A free-running roller is needed to hold up the upper run of a robot's rubber track belt.

- It turns on a fixed, hard anodised aluminium pin, 11.85 mm thick and 54 mm long, between the pin's carrier and an 18 mm washer.
- The belt is 63 mm wide. Inside it has teeth 2.6 mm high and, along its middle, a guide rib 6 mm wide and 3 mm high.
- To tension the endless belt at the middle setting, the flat of its inner face must run 28 mm above the pin's axis.
- The belt moves at up to 1.2 m/s and presses with up to 145 N.
- There is dust and grit, and nobody will grease it.
- Keep it light: the robot is carried by hand.
- Four a year, spares not counted.

The belt's rib stands higher than its teeth, so a plain roller can carry the belt on the rib alone and needs no grooves. With the flat at 28 mm and a 3 mm rib, its radius is 25.

Acetal runs dry on the hard pin, which saves bearings and seals. The pressure is only 145 / (12 x 53.4) = 0.23 MPa. I turn the roller from rod and ream the bore to 12 mm, for 0.15 mm of play. Its length of 53.4 mm leaves 0.6 mm between carrier and washer.

Solid, it would weigh about 140 g. Six 13 mm holes, drilled 47 mm deep from one end, take out 53 g. They leave 3 mm of wall to the bore and to the rim, and a closed end of 6.4 mm.

The part in OpenSCAD (millimetres):

```openscad
// Idler.

$fn = 96;

EDGE = 0.5;  // lead-in on turned ends and bores
IDLER_D = 50;
IDLER_W = 53.4;
IDLER_CORES = [31, 13, 47, 6];  // circle, diameter, depth, count
PIN_D = 12;
eps = 0.01;

module ring_of(diameter, count, start = 0) {
    for (k = [0 : count - 1])
        rotate([0, 0, start + 360 * k / count])
            translate([diameter / 2, 0, 0])
                children();
}

// A turned tube standing on z = 0; its corners are broken.
module tube(outside, bore, length, edge = EDGE) {
    ri = bore / 2;
    ro = outside / 2;
    rotate_extrude()
        polygon([
            [ri + edge, 0],
            [ro - edge, 0],
            [ro, edge],
            [ro, length - edge],
            [ro - edge, length],
            [ri + edge, length],
            [ri, length - edge],
            [ri, edge]
        ]);
}

// Blind holes bored up from the z = 0 end.
module cored(pitch_d, d, depth, count) {
    difference() {
        children();
        ring_of(pitch_d, count)
            translate([0, 0, -eps])
                cylinder(d = d, h = depth + eps);
    }
}

cored(IDLER_CORES[0], IDLER_CORES[1], IDLER_CORES[2], IDLER_CORES[3])
    tube(IDLER_D, PIN_D, IDLER_W);
```
